Top cover of a 58 g toy quadcopter, 60,000 a year. Datum: craft centre at the seam; z up, +y tail, +x left; mm.

- Lower shell's rim, z 0, 1 mm thick: an X, 53 long and 48 wide at its waists, arms 11, round pods of 17 at x, y ±47.
- Motors in the pods: 8.5 cans, tops at z 11; trap and cool them.
- Propellers: 3.8 hubs from z 12.6, blades from z 13.3.
- 1.4 tapping screws from below: 42.3 out on each diagonal (lower shell's face z -1.9, tips 2.1), and 7.2 outboard of each motor (face -4.4, tips 1), where the lower shell's pods bulge into wells 3.4 wide for this cover's posts.
- Locating holes 1.6, 50.4 out on the diagonals.
- Hold down lamps 33.3 out on the diagonals (top -0.8), door pins at ±11.5, 25.9 (top -0.2), leads at x ±1.6, y 19.55 (top 1.2).
- Switch lever leaves the right flank: y ±2, z 1.1 to 2.6.
- Colour red; survives 1 m drops; tools open straight.

Everything this cover touches comes up from below, so I make it one ABS moulding parted at the seam, with 1 mm walls and every boss and rib drawn along z. It is lacquered red.

Each pod rises into a collar whose lid stops 0.2 mm above the motor, which traps the can without loading it. Four windows cut the collar into fingers and let air out. The 4.6 mm hole in the crown clears the 3.8 mm hub, should it be pressed low.

Eight posts take the screws. Those in the arms reach down to z -1.9 and those in the pods to -4.4, so they land on the lower shell and the screws clamp plastic to plastic. Pegs of 1.2 mm enter the locating holes, and six lugs hold the rims in line.

Ribs end 0.2 mm above the lamps and door pins and 0.3 mm above the leads, so none keeps the seam from closing. A notch open at the rim frees the switch lever without a slide in the tool.

CAD program (build123d, mm):

```python
"""Upper shell."""

import functools
import math
from build123d import *

AXIS = 47  # rotor axes from both middle planes
ARM = AXIS * math.sqrt(2)
WALL = 1.0
RIB = 1.2
DRAFT, CORE_DRAFT = 1, 0.6
CORNERS = [(1, -1), (1, 1), (-1, 1), (-1, -1)]  # front left, rear left, rear right, front right
HEADINGS = [math.degrees(math.atan2(y, x)) for x, y in CORNERS]
END_WAIST = [(0, 26.5), (14, 28.9), (26.5, 35.7), (38, 45.9), (46, 54)]
SIDE_WAIST = [(0, 24), (11, 24.9), (22, 29.8), (32, 39.4), (46, 54)]
UPPER_FLANK = [(1.2, 0.1), (4.7, 2.8), (8.6, 7.2)]  # height, inset: the rim's top, then a bow
LOWER_FLANK = [(1.8, 0.1), (6.8, 2.9), (12.8, 5.6)]
DECK = [(10, 7.5), (37, 5.3), (63, 2.8)]  # radius, height
KEEL = [(10, 8.2), (37, 5.2), (63, 3.9)]  # radius, depth
DOME_TOP, DOME_ACROSS, DOME_ALONG = 11, 32, 41.5  # cap of an ellipsoid with these half axes
BELLY = 11.7
BELLY_SIDE = [(12.7, BELLY), (17.5, 7.9), (21.5, 5.9), (28, 3.8)]  # half width, depth
RELIEF, PANEL_RELIEF, RIDGE_RELIEF = 0.35, 0.3, 0.9
STRIPE = [(26.8, 0), (28.4, 1.2), (47.8, 1.2), (51.1, 4.8), (56.8, 4.4), (52.3, 0)]
END_LADDER = [(28, 2.3), (46.8, 2), (48.6, 4.6), (43, 5), (37, 5.9), (29.4, 8), (28.4, 6)]
SIDE_LADDER = [(28, -2.1), (46.8, -2), (48.6, -4.3), (43, -4.1), (36, -4.3), (31, -5.7), (28.6, -4.9)]
RUNGS, RUNG_W = (32.4, 37.9, 43.6), 0.8
SIDE_PANEL = [(8, 11.5), (15.6, 18.3), (20, 13.2), (22.2, 11.3), (21.3, 5.5)]
VENTS, VENT_W = [(21, -0.6, 3.2), (20.4, -3.2, 4.4)], 1  # place, and length
RIDGE = [(0, -12.6), (3.7, -9), (3.7, 15.6), (2.2, 17.2), (0, 17.2)]
OVAL = [(5.5, 0), (5.5, -6.5), (6.6, -9.3), (9.8, -6.6), (11.3, 1), (9.8, 8.6), (6.8, 11.2), (5.5, 7.5)]
POD = [(8.5, 0), (8.25, 4), (7.5, 8)]
CUP = [(8.5, 0), (8.3, 2.7), (7.8, 5.4)]
POD_TOP, CUP_DEPTH = POD[-1][1], CUP[-1][1]
COLLAR_R, COLLAR_TOP, CROWN_R, CROWN_TOP, NOSE_HOLE = 5.55, 12.1, 3.2, 12.4, 4.6  # a propeller's hub may sink into the crown
WINDOW_W, WINDOW_REACH = 3.3, 6.1
POST_AT, POST_D = 7.2, 3.2  # screw post in the pod's outer rib
RIB_W, RIB_REACH = 3, 8.6
SEAM_PLAY = 0.2
LUGS = [(5, -25.7, 90), (-5, -25.7, 90), (23.1, 6, 0), (23.1, -6, 0), (-23.1, 6, 0), (-23.1, -6, 0)]  # hold the rims in line
MOTOR_FACE = 11
PILOT_D = 1.05
BOSS_D = 3.2
LONG_SCREW = 10
ARM_SCREW_AT = 42.3
ARM_SCREW_SEAT = -2.9
PEG_AT, PEG_D = 50.4, 1.2
LAMP_AT = 33.3
LAMP_SEAT = -1.8
SWITCH_W = 3.7
LEVER_L = 2
LEVER_T = 1.5
SWITCH_TRAVEL = 2
BAY_HALF = 10.8
SADDLE_Y = 19.55
SADDLE_TOP = 1.3
BOARD_T = 0.8
BOARD_UNDER = -0.8
BOARD_TOP = BOARD_UNDER + BOARD_T
SWITCH_X = -18.8
SUPPLY_PITCH = 3.2
DOOR_PIVOT = (25.9, -1.2)
DOOR_PIN_D = 2
DOORWAY_HALF = BAY_HALF + 0.1
RING_BOTTOM = -9


def between(rows, x):
    """The row at x, on a smooth curve through rows that are sorted by their first number."""
    k = max(i for i in range(len(rows) - 1) if i == 0 or rows[i][0] <= x)
    step = rows[k + 1][0] - rows[k][0]
    t = (x - rows[k][0]) / step

    def rate(i, j):
        a, b = rows[max(i - 1, 0)], rows[min(i + 1, len(rows) - 1)]
        return (b[j] - a[j]) / (b[0] - a[0]) * step

    return [(1 + 2 * t) * (1 - t) ** 2 * rows[k][j] + t * (1 - t) ** 2 * rate(k, j) + t * t * (3 - 2 * t) * rows[k + 1][j] + t * t * (t - 1) * rate(k + 1, j)
            for j in range(len(rows[0]))]


def evenly(rows, count):
    return [between(rows, rows[0][0] + (rows[-1][0] - rows[0][0]) * k / count) for k in range(count + 1)]


def on_arm(corner, along, across=0):
    return (corner[0] * (along - across) / math.sqrt(2), corner[1] * (along + across) / math.sqrt(2))


def arm_places(along, z=0):
    """One place on each arm, with +x outward."""
    return [Location((*on_arm(corner, along), z), (0, 0, heading)) for corner, heading in zip(CORNERS, HEADINGS)]


def outline(points):
    """A flat face that looks up, whichever way round its corners are listed."""
    area = sum(a[0] * b[1] - b[0] * a[1] for a, b in zip(points, [*points[1:], points[0]]))
    return Face(Wire.make_polygon(points if area > 0 else points[::-1]))


def both_sides(points):
    """Half an outline and its mirror image in x."""
    return [*points, *[(-x, y) for x, y in reversed(points) if x]]


def prism(face, low, high):
    return Solid.extrude(face.moved(Pos(0, 0, low)), (0, 0, high - low))


def taper(place, d, low, high, angle=DRAFT):
    """A round pin or hole of diameter d at high, wider toward low by its draft."""
    length, foot = abs(high - low), Plane((0, 0, low), x_dir=(1, 0, 0), z_dir=(0, 0, high - low))
    if not angle:
        return Solid.make_cylinder(d / 2, length, foot).moved(place)
    return Solid.make_cone(d / 2 + length * math.tan(math.radians(angle)), d / 2, length, foot).moved(place)


def block(place, length, width, low, high, angle=DRAFT):
    """A rib or pocket, length by width at high, wider toward low by its draft."""
    more = 2 * abs(high - low) * math.tan(math.radians(angle))
    ends = [Wire.make_rect(length + g, width + g).moved(Pos(0, 0, z)) for g, z in ((more, low), (0, high))]
    return Solid.make_loft(ends, ruled=True).moved(place)


def turned(*edges):
    """A solid of revolution about z, from a profile of (radius, height) points: lists are lines, tuples arcs."""
    with BuildPart() as solid:
        with BuildSketch(Plane.XZ):
            with BuildLine():
                for points in edges:
                    ThreePointArc(*points) if isinstance(points, tuple) else Polyline(*points)
            make_face()
        revolve(axis=Axis.Z)
    return solid.part


def waist_cutter(waist, flank, side, grow):
    """All that lies outside the body between two arms, toward +y."""
    slopes = [0, *[(b[1] - a[1]) / (b[0] - a[0]) for a, b in zip(flank, flank[1:])]]
    profile = [(-3, -0.2 - grow)] + [(z + grow * (0.4 if k == 0 else 0), inset - grow * (math.hypot(1, slopes[k]) if k else 1)) for k, (z, inset) in enumerate(flank)]
    curve = [(-x, y) for x, y in reversed(waist[1:])] + waist
    sections = []
    for x, y in evenly(curve, 12):
        slant = math.hypot(1, (between(curve, x + 0.1)[1] - between(curve, x - 0.1)[1]) / 0.2)
        foot, rim, middle, top = [Vector(x, y - inset * slant, side * z) for z, inset in profile]
        outside = Wire.make_polygon([top, (x, 80, top.Z), (x, 80, foot.Z), foot, rim], close=False)
        sections.append(Wire([*outside.edges(), Edge.make_bezier(rim, 2 * middle - (rim + top) / 2, top)]))
    return Solid.make_loft(sections)


@functools.cache
def cross(side, grow=0.0):
    """The X of the upper (1) or lower (-1) shell, grown outward by so much. Shrunk ones reach past the seam."""
    past = -side * (grow < 0)
    crown = tuple((r, side * (z + grow)) for r, z in (DECK if side > 0 else KEEL))
    flank = UPPER_FLANK if side > 0 else LOWER_FLANK
    disc = turned(crown, [crown[-1], (crown[-1][0], past), (0, past), (0, crown[0][1]), crown[0]]).rotate(Axis.Z, 90)
    ends, sides = (waist_cutter(waist, flank, side, grow) for waist in (END_WAIST, SIDE_WAIST))
    with BuildPart() as body:
        add(disc)
        if side < 0:
            chine, *blend = [(x + grow * (0.35 if k == 0 else 0.5), -z - grow * (1 if k == 0 else 0.9)) for k, (x, z) in enumerate(BELLY_SIDE)]
            with BuildSketch(Plane.XZ):
                with BuildLine():
                    Polyline((0, chine[1]), chine, blend[0])
                    ThreePointArc(*blend)
                    Polyline(blend[-1], (blend[-1][0], -1), (0, -1))
                    mirror(about=Plane.YZ)
                make_face()
            extrude(amount=40, both=True)
        for cutter, angle in ((ends, 0), (ends, 180), (sides, 90), (sides, 270)):
            add(cutter.rotate(Axis.Z, angle), mode=Mode.SUBTRACT)
    return body.part


@functools.cache
def dome(grow=0.0):
    """The cap in the middle of the deck."""
    with BuildPart() as cap:
        with BuildSketch(Plane.XY.offset(DOME_TOP - DOME_ACROSS)):
            Ellipse(DOME_ACROSS + grow, DOME_ALONG + grow)
            split(bisect_by=Plane.YZ)
        revolve(axis=Axis((0, 0, DOME_TOP - DOME_ACROSS), (0, 1, 0)))
        split(bisect_by=Plane.XY.offset(6.3 + grow))
    return cap.part


def pod(grow=0.0):
    """The upper half of a pod with its collar."""
    past = -1.0 * (grow < 0)
    wall = [(r + grow, z) for r, z in POD]
    top, collar, lid = POD_TOP + grow, COLLAR_R + grow * 1.25, COLLAR_TOP + grow * 0.9
    edge, turn = max(0.5 + grow, 0.1), max(1.1 + grow, 0.1)
    shoulder = (wall[2][0] + (POD_TOP - top + edge) * 0.22, top - edge)
    return turned([(0, lid), (0, past), (wall[0][0] - past * 0.03, past)], ((wall[0][0] - past * 0.03, past), wall[1], shoulder),
                  (shoulder, (shoulder[0] - 0.36 * edge, top - 0.24 * edge), (shoulder[0] - edge, top)),
                  [(shoulder[0] - edge, top), (collar + 0.05, top), (collar - 0.02, lid - turn)],
                  ((collar - 0.02, lid - turn), (collar - 0.02 - 0.3 * turn, lid - 0.29 * turn), (collar - 0.02 - turn, lid)),
                  [(collar - 0.02 - turn, lid), (0, lid)])


def relief(side, height, faces):
    """Raised panels within these outlines."""
    columns = Compound([prism(face, *sorted((side * 1.4, side * (BELLY + 1)))) for face in faces])
    return (cross(side, height) & columns).solids()


def four_ways(solids):
    """These solids of one quarter, and their mirror images in the other three."""
    half = [*solids, *[solid.mirror(Plane.YZ) for solid in solids]]
    return [*half, *[solid.mirror(Plane.XZ) for solid in half]]


def clipped(ribs, side):
    """Ribs and bosses, ending in the middle of the shell's wall."""
    return (cross(side, -WALL / 2) & ribs).solids()


def ladder_faces(corner):
    """Two rows of four panels along an arm."""
    rungs = [outline([on_arm(corner, s + d + 0.25 * abs(v), v) for d, v in ((-RUNG_W / 2, -9), (-RUNG_W / 2, 0), (-RUNG_W / 2, 9), (RUNG_W / 2, 9), (RUNG_W / 2, 0), (RUNG_W / 2, -9))])
             for s in (rung - 0.9 for rung in RUNGS)]
    return [face for rows in (END_LADDER, SIDE_LADDER) for face in outline([on_arm(corner, *p) for p in rows]).cut(*rungs).faces()]


def collar_windows():
    """Four cooling windows between the fingers that hold a motor."""
    length = WINDOW_REACH - CROWN_R - 0.45
    return [block(Rot(0, 0, angle) * Pos(WINDOW_REACH - length / 2, 0), length, WINDOW_W, CROWN_TOP + 0.5, POD_TOP - WALL - 0.2, 3) for angle in range(0, 360, 90)]


def switch_notch():
    """The way out for the switch's lever."""
    return block(Pos(SWITCH_X - 4.5, 0), 5, LEVER_L + SWITCH_TRAVEL + 1, -1, BOARD_TOP + (SWITCH_W + LEVER_T + 1) / 2, 3)


@functools.cache
def make_upper_shell():
    corner = CORNERS[1]
    stripe = outline([on_arm(corner, *p) for p in (*STRIPE, *[(s, -v) for s, v in reversed(STRIPE) if v])])
    side_panels = [outline([(hand * x, y) for x, y in SIDE_PANEL] + [(hand * x, -y) for x, y in reversed(SIDE_PANEL)]) for hand in (1, -1)]
    with BuildPart() as crest:
        ridge = outline(both_sides(RIDGE)).outer_wire()
        add(Solid.make_loft([ridge.offset_2d(g, Kind.INTERSECTION).moved(Pos(0, 0, z)) for g, z in ((1.6, 6), (-0.1, DOME_TOP + 1.2))], ruled=True) & dome(RIDGE_RELIEF))
        for hand in (1, -1):
            add(prism(Face(Wire([Edge.make_spline([(hand * x, y, 0) for x, y in OVAL[::hand]], periodic=True)])), 0, DOME_TOP + 1) & dome(RELIEF))
        add(dome())
    with BuildPart() as tower:
        add(pod().rotate(Axis.Z, 45))
        add(taper(Pos(), 2 * CROWN_R, COLLAR_TOP - 0.5, CROWN_TOP))
        add(block(Pos(RIB_REACH - 1.2, 0), 2.4, RIB_W, 0, POD_TOP - 0.7, 3))
        add(taper(Pos(RIB_REACH - 0.35, 0), 1.3, 0, POD_TOP - 1.2, 3))  # bead on the rib
        add(taper(Pos(), NOSE_HOLE, MOTOR_FACE - 1, CROWN_TOP + 1), mode=Mode.SUBTRACT)
    with BuildPart() as post:
        add(taper(Pos(POST_AT, 0), POST_D - 0.3, POD_TOP, WALL - CUP_DEPTH, CORE_DRAFT))
        add([pod(-WALL / 2).rotate(Axis.Z, 45) + taper(Pos(POST_AT, 0), POST_D + 0.1, 1, -CUP_DEPTH, 0)], mode=Mode.INTERSECT)
    with BuildPart() as ribs:
        for hand in (1, -1):
            add(block(Pos(hand * (DOORWAY_HALF + 0.6), DOOR_PIVOT[0] - 0.1), RIB, 1, 6, DOOR_PIVOT[1] + DOOR_PIN_D / 2 + SEAM_PLAY))  # keeps a door pin down
        add([block(place, 2.4, 1, 6.5, LAMP_SEAT + 1 + SEAM_PLAY, CORE_DRAFT) for place in arm_places(LAMP_AT)])  # keeps a lamp in its seat
        add(block(Pos(0, SADDLE_Y), 2 * SUPPLY_PITCH, 1, 9, SADDLE_TOP + SEAM_PLAY, CORE_DRAFT))  # keeps the socket's leads in their saddle
        for x, y, turn in LUGS:
            add(block(Location((x, y), turn), 4.2, 1, 7, 0, CORE_DRAFT))
    with BuildPart() as shell:
        add(cross(1))
        add(relief(1, PANEL_RELIEF, side_panels) + four_ways(relief(1, RELIEF, [stripe, *ladder_faces(corner)])))
        add(crest.part)
        with Locations(*arm_places(ARM)):
            add(tower.part)
        add([cross(1, -WALL), dome(-WALL), *[pod(-WALL).rotate(Axis.Z, 45).moved(place) for place in arm_places(ARM)]], mode=Mode.SUBTRACT)
        add(clipped(ribs.part, 1))
        with Locations(*arm_places(ARM)):
            add(post.part)
        add([block(Location((x, y), turn) * Pos(-math.copysign(1.1, x if turn == 0 else y), 0), 2, 1, 0, -1, 0) for x, y, turn in LUGS])
        add([taper(place, BOSS_D, 4.4, ARM_SCREW_SEAT + WALL) for place in arm_places(ARM_SCREW_AT)])
        add([taper(place, PEG_D, 3.6, -2.2) for place in arm_places(PEG_AT)])
        with Locations(*arm_places(ARM)):
            add(collar_windows(), mode=Mode.SUBTRACT)
        add(switch_notch(), mode=Mode.SUBTRACT)
        add([taper(place, PILOT_D, ARM_SCREW_SEAT, 3.8, CORE_DRAFT) for place in arm_places(ARM_SCREW_AT)]
            + [taper(place, PILOT_D, -CUP_DEPTH, RING_BOTTOM + LONG_SCREW + 1, CORE_DRAFT) for place in arm_places(ARM + POST_AT)], mode=Mode.SUBTRACT)
        with BuildSketch(Plane.XY.offset(2)):
            for along, across, length in VENTS:
                with Locations(*[Location(on_arm(corner, along, across), heading) for corner, heading in zip(CORNERS, HEADINGS)]):
                    SlotOverall(length, VENT_W)
        extrude(amount=8, mode=Mode.SUBTRACT)
    return shell.part


result = make_upper_shell()
```
